Please design the servo's core, which carries motor, gears and output. Datum: mid-length, z from the base.

- Cover above z 19: 23×12, walls 0.7, inner corners chamfered 2.8. Cup below 8.6: same walls, your outline. M1.4 screws on 20.6×9.6 clamp them.
- Motor, x −5.25: 11.5 can, face at z 15.4, 4×0.8 pilot, M1.4 threads at y ±3.5, 1.8 pinion up to z 17.85. It sheds a lasting 1.3 W.
- Pressed bushes: 3 mm at x −0.9, z 15.7–17.1; 2.5 mm at x −5.7, z 18.8–20.2.
- Gears: 7.5 wheel at x −0.9, z 17.1–17.7; a 4.4-bore bell round the second bush from z 17.85.
- Output, x 5.7: 3×8×3 bearing, z 13.3–16.3; thrust shim at z 16.9; 10.4 wheel from z 19.55. Its dog reaches 4.2 from the axis and stops at ±95°, flank at x 4.4, z 17.2–19.55, 350 N.
- Sensor flange, z 12.6: M1.4 screws at x 1.7, y ±3.55.

Width limit 13 mm; 20,000 yearly.

One piece has to place every axis and carry the motor's heat away, so it is milled from 6061-T6, from above and then from below. The motor's bore is 11.6 mm. The outside swells to 12.5 mm there, which keeps 0.45 mm of wall, or 0.3 mm behind the end grooves.

The second bush sits almost over the motor pinion. A 4 mm tower carries it, hollowed by a 2.5 mm pocket for the pinion and cut open at a 3.9 mm radius for the wheel. The tower leaves 0.2 mm to the bell's mouth.

The deck is at z 16.9. A 0.5 mm lip over the output bearing takes thrust. Two lugs, 1.2 to 1.8 mm thick, stand on the deck and join the rim, so the 350 N goes into both. The rim enters the cover with 0.03 mm of play on each side. It steps down to z 19.45 at the output end.

The model, in CadQuery:

```python
"""Middle case."""

import math
import cadquery as cq

LENGTH = 23
WIDTH = 12
CORNER_R = 1
Z_LOWER_SEAM, Z_UPPER_SEAM = 8.6, 19
OUTPUT_X = 5.7
SWELL_R, SWELL_BLEND_R = 6.25, 4
WALL, ROOM_CHAMFER, ROOM_R = 0.7, 2.8, 1.3
RIM_PLAY, LIP_PLAY, RIM_WALL = 0.03, 0.08, 0.5
LEAD_IN, EDGE = 0.3, 0.15  # a lead-in; thin rims, pins and pilots have half of it on each partner
LIP_RELIEF_D = 7
GROOVE_W, GROOVE_DEPTH, GROOVE_PITCH, Z_TOP_GROOVE = 1.1, 0.15, 2.2, 16.6
GROOVE_RUNOUT_R = 3  # the grooves end in the T-slot cutter's arc
GROOVES_MOTOR_END, GROOVES_OUTPUT_END = 3.3, (11.5, 9.5, 7.5, 5.9)
Z_RIM, Z_DECK, Z_BAY, Z_LIP = 20.2, 16.9, 12.6, 8
Z_LOW_RIM, RIM_STEP_X = 19.45, 2  # the rim steps down under the output wheel
TOWER_D, PINION_ROOM_D, WINDOW_R = 4, 2.5, 3.9  # the tower is as high as the rim
THRUST_LIP_T, THRUST_HOLE_D = 0.5, 3.4  # the deck over the output bearing takes a push on the output shaft
Z_WINDOW = Z_DECK + GROOVE_W
LUG_Y, LUG_TIP, LUG_ROOT, LUG_CORNER_R = 3, 1.2, 1.8, 0.8
DECK_Y = WIDTH / 2 - WALL - RIM_PLAY - RIM_WALL
THREAD_D = 1.4
CLEAR_D = 1.5
CASE_SCREW_PITCH = (20.6, 9.6)
MESHES = ((0.15, 9, 49), (0.15, 15, 49), (0.2, 10, 38), (0.3, 10, 34))
RETURN_MESH = 1  # the one that leads back to the motor's end
CENTRES = [m * (pinion + wheel) / 2 for m, pinion, wheel in MESHES]
CENTRE_X = OUTPUT_X - CENTRES[3]
MOTOR_X, END_X = CENTRE_X - CENTRES[0], CENTRE_X - CENTRES[RETURN_MESH]
CENTRE_BUSH_D = 3
END_BUSH_D = 2.5
BUSH_L = 1.4
LOWER_BUSH_PROUD = 0.2
END_FLOAT = 0.05
Z_GEAR_1 = Z_DECK + LOWER_BUSH_PROUD
Z_LOWER_BUSH = Z_GEAR_1 - BUSH_L
Z_TOWER_BUSH = Z_RIM - BUSH_L
LOWER_BEARING = (3, 8, 3)
RING_RELIEF = 0.1  # between an inner ring and the case
Z_LOWER_SEAT = Z_DECK - THRUST_LIP_T - RING_RELIEF
BEARING_TIGHT = 0.01
LOWER_SEAT_D = LOWER_BEARING[1] - BEARING_TIGHT
DOG_OFFSET = 1.3
STOP_X = OUTPUT_X - DOG_OFFSET
Z_MOTOR = 15.4
MOTOR_BORE_D = 11.6
MOTOR_PILOT_D = 4
MOTOR_PILOT_L = 0.8
MOTOR_SCREW_PITCH = 7
Z_PILOT_SEAT = Z_MOTOR + MOTOR_PILOT_L + 2 * END_FLOAT
PILOT_PLAY = 0.01
MOTOR_SEAT_D = MOTOR_PILOT_D + PILOT_PLAY
POT_LUG = (-4, 3.55)
TINY = 1e-6


def level(z, x=0):
    return cq.Workplane("XY", origin=(x, 0, z))


def beyond(x, z0, z1):
    """A block that covers the case from x towards the output end."""
    return level(z0, x).box(LENGTH, WIDTH, z1 - z0, centered=(False, True, False))


def case_body(z0, z1):
    """The case in plan; middle case and cup swell round the motor."""
    body = level(z0).rect(LENGTH, WIDTH).extrude(z1 - z0).edges("|Z").fillet(CORNER_R)
    barrel = (
        level(z0, MOTOR_X)
        .circle(SWELL_R)
        .extrude(z1 - z0)
        .intersect(level(z0, MOTOR_X).rect(SWELL_R, 3 * SWELL_R).extrude(z1 - z0))
    )
    return (
        body.union(barrel)
        .edges("|Z")
        .filter(lambda e: abs(e.Center().x - MOTOR_X) < SWELL_R / 2 and abs(abs(e.Center().y) - WIDTH / 2) < TINY)
        .fillet(SWELL_BLEND_R)
    )


def room(z0, z1, inset=0.0, cut_x=None):
    """The eight-sided room between the four screws, or its part beyond cut_x."""
    body = (
        level(z0)
        .rect(LENGTH - 2 * (WALL + inset), WIDTH - 2 * (WALL + inset))
        .extrude(z1 - z0)
        .edges("|Z")
        .chamfer(ROOM_CHAMFER - inset * (2 - math.sqrt(2)))
    )
    if cut_x is not None:
        body = body.intersect(beyond(cut_x, z0, z1))
    return body.edges("|Z").fillet(ROOM_R)


def groove_start(length):
    """Distance from the middle of the case to where a groove of that length is at full depth."""
    return LENGTH / 2 - length + math.sqrt(GROOVE_DEPTH * (2 * GROOVE_RUNOUT_R - GROOVE_DEPTH))


def groove(z, length, end):
    """A groove round the end +1 or -1 of the case, which runs out along both sides."""
    x0, x1, y, r = groove_start(length), LENGTH / 2 - GROOVE_DEPTH, WIDTH / 2 - GROOVE_DEPTH, GROOVE_RUNOUT_R
    k = r * math.sqrt(0.5)
    body = (
        level(z)
        .moveTo(x0, -y)
        .lineTo(x1, -y)
        .lineTo(x1, y)
        .lineTo(x0, y)
        .threePointArc((x0 - k, y + r - k), (x0 - r, y + r))
        .lineTo(x1 + r, y + r)
        .lineTo(x1 + r, -y - r)
        .lineTo(x0 - r, -y - r)
        .threePointArc((x0 - k, -y - r + k), (x0, -y))
        .close()
        .extrude(GROOVE_W)
        .edges("|Z")
        .filter(lambda e: abs(e.Center().x - x1) < TINY)
        .fillet(CORNER_R - GROOVE_DEPTH)
    )
    return body if end > 0 else body.mirror("YZ")


def deck(z0, z1):
    """The gear deck inside its rim, with a stop lug on each side."""
    lug = (
        level(z0)
        .polyline([(STOP_X, LUG_Y), (STOP_X, DECK_Y), (STOP_X - LUG_ROOT, DECK_Y), (STOP_X - LUG_TIP, LUG_Y)])
        .close()
        .extrude(z1 - z0)
    )
    body = room(z0, z1, RIM_PLAY + RIM_WALL).cut(lug).cut(lug.mirror("XZ"))
    for x, radius in ((STOP_X, LUG_CORNER_R), (STOP_X - LUG_ROOT, ROOM_R)):
        body = (
            body.edges("|Z")
            .filter(lambda e: abs(e.Center().x - x) < TINY and abs(e.Center().y) > LUG_Y + TINY)
            .fillet(radius)
        )
    return body


def disc(d, places, z0, z1):
    return level(z0).pushPoints(places).circle(d / 2).extrude(z1 - z0)


def grid(pitch):
    return [(sx * pitch[0] / 2, sy * pitch[1] / 2) for sx in (-1, 1) for sy in (-1, 1)]


def rims(*sizes):
    """A filter for the full circles with one of the given pairs of level and diameter."""
    return lambda e: (
        e.geomType() == "CIRCLE"
        and e.IsClosed()
        and any(abs(e.Center().z - z) < TINY and abs(e.radius() - d / 2) < TINY for z, d in sizes)
    )


CASE_SCREWS = grid(CASE_SCREW_PITCH)
MOTOR_SCREWS = [(MOTOR_X, s * MOTOR_SCREW_PITCH / 2) for s in (-1, 1)]
POT_SCREWS = [(OUTPUT_X + POT_LUG[0], s * POT_LUG[1]) for s in (-1, 1)]
ON_OUTPUT, ON_CENTRE, ON_END, ON_MOTOR = [(OUTPUT_X, 0)], [(CENTRE_X, 0)], [(END_X, 0)], [(MOTOR_X, 0)]
GROOVE_LEVELS = [Z_TOP_GROOVE - k * GROOVE_PITCH for k in range(len(GROOVES_OUTPUT_END))]

case = case_body(Z_LOWER_SEAM, Z_UPPER_SEAM)
for z, length in zip(GROOVE_LEVELS, GROOVES_OUTPUT_END):
    case = case.cut(groove(z, length, 1)).cut(groove(z, GROOVES_MOTOR_END, -1))

# Gear deck: locating rim, stop lugs, and a tower that bridges the motor pinion
case = (
    case.union(room(Z_UPPER_SEAM, Z_RIM, RIM_PLAY))
    .faces(">Z")
    .edges()
    .chamfer(EDGE)
    .cut(beyond(RIM_STEP_X, Z_LOW_RIM, Z_RIM))
    .cut(deck(Z_DECK, Z_RIM))
    .union(disc(TOWER_D, ON_END, Z_DECK, Z_RIM))
    .cut(disc(2 * WINDOW_R, ON_CENTRE, Z_DECK, Z_WINDOW))
    .cut(disc(END_BUSH_D, ON_END, Z_TOWER_BUSH, Z_RIM))
    .cut(disc(CENTRE_BUSH_D, ON_CENTRE, Z_LOWER_BUSH, Z_DECK))
    .cut(disc(THRUST_HOLE_D, ON_OUTPUT, Z_LOWER_SEAT, Z_DECK))
    .edges()
    .filter(rims((Z_DECK, THRUST_HOLE_D), (Z_DECK, CENTRE_BUSH_D), (Z_RIM, END_BUSH_D)))
    .chamfer(EDGE)
)

# Underside: lip, sensor bay, bearing seat and motor bore
lip = room(Z_LIP, Z_LOWER_SEAM, LIP_PLAY).intersect(beyond(0, Z_LIP, Z_LOWER_SEAM))  # enters the cup, round the output end
bay = room(Z_LIP, Z_BAY, RIM_PLAY + RIM_WALL, MOTOR_X)  # room for the potentiometer, open to the motor's bore
case = (
    case.union(lip)
    .faces("<Z")
    .edges()
    .chamfer(EDGE)
    .cut(bay)
    .cut(disc(LOWER_SEAT_D, ON_OUTPUT, Z_BAY, Z_LOWER_SEAT))
    .cut(disc(LIP_RELIEF_D, ON_OUTPUT, Z_LOWER_SEAT, Z_LOWER_SEAT + RING_RELIEF))
    .cut(disc(MOTOR_BORE_D, ON_MOTOR, Z_LIP, Z_MOTOR))
    .cut(disc(MOTOR_SEAT_D, ON_MOTOR, Z_MOTOR, Z_PILOT_SEAT))
    .cut(disc(PINION_ROOM_D, ON_MOTOR, Z_MOTOR, Z_WINDOW))
    .edges()
    .filter(rims((Z_BAY, LOWER_SEAT_D)))
    .chamfer(LEAD_IN)
    .edges()
    .filter(rims((Z_MOTOR, MOTOR_SEAT_D)))
    .chamfer(EDGE)
    .cut(disc(CLEAR_D, MOTOR_SCREWS, Z_MOTOR, Z_DECK))
    .cut(disc(THREAD_D, POT_SCREWS, Z_BAY, Z_DECK))
    .cut(disc(CLEAR_D, CASE_SCREWS, Z_LOWER_SEAM, Z_UPPER_SEAM))
)

result = case
```
